A toy quadcopter's arm is held open or folded by a spring that pushes this part against a lobe on the arm. Datum: the hinge axis, level; millimetres.

The lobe is 7.7 wide, less a 2.4 gap in its middle, with a 0.8 radius, its centre 3.6 from the hinge. As the arm swings 90°, the contact wanders from 2.55 above the hinge's level to 2.55 below, and the part is driven back 1.05. The force is 18 N at the ends and 26 N midway.

The spring is 3.5 outside and 2.3 inside, 7.6 long at the ends of the swing. In the ABS hull there is a slot 8.1 wide for the part, and behind it two level grooves, 1.3 wide and 3.4 high, 4.8 apart. Two 0.8 motor leads cross side by side over the middle, 2.5 above the hinge's level. It runs dry, and is fitted by hand, 200,000 times a year.

Sliding dry on ABS under 26 N calls for acetal, which has low friction and wears little. At this number it is injection moulded.

The face is flat, so the lobe's lever comes from the arm's angle alone. It is 7.7 wide and 5.9 high: the contact moves 2.55 each way and the face reaches 2.95. The head is 1.3 thick.

Two legs, 1.1 x 3.2 and 6.5 long, run in the hull's grooves with 0.1 of play on each side. They stop the head tipping when the lobe presses near its top or bottom edge. A peg between them, 2.0 at the head and 1.6 at its end, centres the spring. At 5.8 long it stays shorter than the spring at its tightest, about 6.5.

A notch 2.4 wide lets the leads pass. There is one at the top and one at the bottom, so the part can be fitted either way up.

The part in CadQuery (millimetres):

```python
"""Detent plunger. Its face lies on z = 0 and looks along +z. Either way up, a notch lets the motor's leads pass."""

import cadquery as cq

PLUNGER_HEAD = (7.7, 5.9, 1.3)
LEG = (1.1, 3.2, 6.5)
LEG_V = 2.4
LEG_DRAFT = 0.5
PEG_D, PEG_L = 2.0, 5.8
SPRING_D = 3.5
WIRE_SLOT_HALF = 1.2

wide, high, thick = PLUNGER_HEAD
notches = (
    cq.Workplane("XY")
    .rarray(1, high, 1, 2)
    .rect(2 * WIRE_SLOT_HALF, high - SPRING_D - 0.1)
    .extrude(-thick)
    .edges("|Z")
    .fillet(0.5)
)
legs = (
    cq.Workplane("back", origin=(0, 0, -thick))
    .rarray(2 * LEG_V, 1, 2, 1)
    .rect(*LEG[:2])
    .extrude(LEG[2], taper=LEG_DRAFT)
)
peg = cq.Solid.makeCone(
    PEG_D / 2, PEG_D / 2 - 0.2, PEG_L, pnt=cq.Vector(0, 0, -thick), dir=cq.Vector(0, 0, -1)
)

plunger = (
    cq.Workplane("XY")
    .rect(wide, high)
    .extrude(-thick)
    .edges("|Z")
    .fillet(0.3)
    .cut(notches)
    .union(legs)
    .faces("<Z")
    .edges("|X")
    .chamfer(0.3)
    .union(cq.Workplane(obj=peg))
)

result = plunger
```
